This part closes the back of a machine's electrical bay and carries what is in it, so that everything draws out backward for service. Seen from behind: x from the middle, z up from the deck's top.

- The bay's side wall is at x -139, a post at x 144, the lid at z 283.
- Two M4 threads in the deck's rear edge: x ±100, z -6.35.
- Two M4 screws come through the side wall, 13.1 mm in from its rear edge (15 mm from this part's outer face), at z 60 and 240.
- Power supply 215 x 115 x 30 mm, 0.8 kg, M4 threads at x -95 and -45, z 93 and 243.
- Circuit board on 10 mm standoffs at x 0 and 70, z 77, 172 and 267; its USB socket is at x 17, z 86.
- C14 inlet, opening 47.5 x 27.5 mm at x 30, z 38; screws 20 mm above and below.
- Protective earth connects here. The supply needs air.
- 300 a year.

Everything mounts on one wall, so the part is a flat plate with one flange, laser-cut and bent from 1.9 mm galvanised steel. Zinc needs no paint, so the two earth studs press into bare, conducting metal. Steel also holds self-clinching nuts and standoffs well.

The wall is 278 mm wide and 280 mm high above the deck. A tab reaches 12.7 mm lower for the two deck screws, and it starts 9.5 mm from the folded edge to stay clear of the bend. The flange is 25 mm deep, lies against the bay's side wall and holds two M4 clinch nuts there. Nobody has to hold a nut inside the bay.

Three groups of seven slots, 36 x 4 mm, let air through: two low and one high. A 16 x 15 mm window gives access to the USB socket.

CAD program (build123d, mm):

```python
"""Chassis."""

import math
from typing import NamedTuple
from build123d import *

UP, DOWN, LEFT, RIGHT, FRONT, BACK = (0, 0, 1), (0, 0, -1), (-1, 0, 0), (1, 0, 0), (0, -1, 0), (0, 1, 0)
CLEARANCE = {3: 3.4, 4: 4.5, 5: 5.5, 6: 6.6, 8: 9}
CAP = "ISO4762"
BUTTON = "ISO7380"
SUNK = "ISO10642"
HEADS = {CAP: {3: 5.5, 4: 7, 5: 8.5, 6: 10, 8: 13}, BUTTON: {3: 5.7, 4: 7.6, 5: 9.5, 6: 10.5}, SUNK: {3: 6.72, 4: 8.96, 5: 11.2, 6: 13.44, 8: 17.92}}


class Screws(NamedTuple):
    """A hole series: like screws, and the seats of their heads."""
    kind: str
    d: int
    length: float
    seats: list

    def on(self, *places):
        return self._replace(seats=[place * seat for place in places for seat in self.seats])


def pair(half, about=0):
    return (about - half, about + half)


def row(pitch, count, about=0):
    return tuple(about + pitch * (k - (count - 1) / 2) for k in range(count))


def facing(way, at, x_dir=None):
    return Location(Plane(at, x_dir or (BACK if way[0] else RIGHT), way))


def seats(way, *xyz):
    xs, ys, zs = (v if isinstance(v, tuple) else (v,) for v in xyz)
    return [facing(way, (x, y, z)) for x in xs for y in ys for z in zs]


HERE = Location()
PLATE = 12.7
SHEET = 1.9
CHASSIS = (278, 280)  # the bay's back wall: it draws out backward with all that it carries
CHASSIS_SCREWS, CHASSIS_TIES = Screws(BUTTON, 4, 12, seats(FRONT, pair(100), 0, -PLATE / 2)), Screws(BUTTON, 4, 8, seats(LEFT, -CHASSIS[0] / 2 - SHEET, 15, (60, 240)))
CLINCH = {3: (4.2, 6.3, 1.5), 4: (5.4, 7.9, 2)}  # shank, body and height of the nuts
SUPPLY_AT = facing(BACK, (-70, SHEET, 168), DOWN)
SUPPLY_SCREWS = Screws(BUTTON, 4, 5, seats(DOWN, pair(75), pair(25), -SHEET))
BOARD_AT, BOARD, BOARD_HOLES, STANDOFF = facing(BACK, (35, 0, 172), DOWN), (200, 80, 1.6), (row(95, 3), pair(35)), (4.2, 10)
USB_AT, USB_WINDOW = (86, 18), (16, 15)  # the host's socket stands on the board's underside
BOARD_SCREWS = Screws(BUTTON, 3, 6, seats(UP, *BOARD_HOLES, STANDOFF[1] + BOARD[2]))
EARTH_STUDS = seats(BACK, pair(35, 30), 0, 38)
INLET_AT = facing(FRONT, (30, 0, 38))
INLET = (47.5, 27.5)
CHASSIS_NUTS, INLET_NUTS = [seat * facing(DOWN, (0, 0, -2 * SHEET)) for seat in CHASSIS_TIES.seats], [INLET_AT * seat for seat in seats(DOWN, 0, pair(20), -SHEET)]


def block(x, y, z, mode=Mode.ADD):
    with Locations((min(x), min(y), min(z))):
        Box(*(abs(b - a) for a, b in (x, y, z)), align=Align.MIN, mode=mode)


def rod(d, span, places=(HERE,), mode=Mode.ADD):
    with Locations(*[place * Pos(0, 0, sum(span) / 2) for place in places]):
        Cylinder(d / 2, abs(span[1] - span[0]), mode=mode)


def bore(d, span, places=(HERE,)):
    rod(d, span, places, Mode.SUBTRACT)


def clear(*series, counterbore=0, play=0):
    for s in series:
        bore(CLEARANCE[s.d] + play, (-s.length, 1), s.seats)
        if counterbore:
            bore(math.ceil(HEADS[s.kind][s.d] + 0.5), (0, counterbore), s.seats)
        if s.kind == SUNK:
            r = HEADS[SUNK][s.d] / 2 + 0.5
            with Locations(*[seat * Pos(0, 0, 0.5) for seat in s.seats]):
                Cone(1, r, r - 1, align=(Align.CENTER, Align.CENTER, Align.MAX), mode=Mode.SUBTRACT)


def folded(plane, corners, span, t=SHEET):
    """A strip of sheet along its middle line, bent at an inner radius of one thickness."""
    with BuildPart() as strip:
        with BuildSketch(plane.offset(span[0])):
            with BuildLine():
                FilletPolyline(*corners, radius=1.5 * t)
            trace(line_width=t)
        extrude(amount=span[1] - span[0], dir=plane.z_dir)
    return strip.part


half, t = CHASSIS[0] / 2, SHEET / 2
with BuildPart() as chassis:
    add(folded(Plane.XY, [(t - half, 25), (t - half, t), (half, t)], (3, CHASSIS[1])))
    block((5 * SHEET - half, half), (0, SHEET), (-PLATE, 3))
    with BuildSketch(Plane(INLET_AT)):
        RectangleRounded(*INLET, 2)
        with Locations((-105, 0), (75, 0), (75, 200)), GridLocations(8, 1, 7, 1):
            SlotOverall(36, 4, rotation=90)
    extrude(amount=-SHEET, mode=Mode.SUBTRACT)
    with BuildSketch(Plane(BOARD_AT)), Locations(USB_AT):
        RectangleRounded(*USB_WINDOW, 1)
    extrude(amount=SHEET, mode=Mode.SUBTRACT)
    bore(STANDOFF[0], (-STANDOFF[1] - 2, 0), BOARD_SCREWS.on(BOARD_AT).seats)
    bore(3.98, (0, SHEET), EARTH_STUDS)
    bore(CLINCH[4][0], (-SHEET, 0), CHASSIS_NUTS)
    bore(CLINCH[3][0], (-SHEET, 0), INLET_NUTS)
    clear(SUPPLY_SCREWS.on(SUPPLY_AT), CHASSIS_SCREWS)

result = chassis.part
```
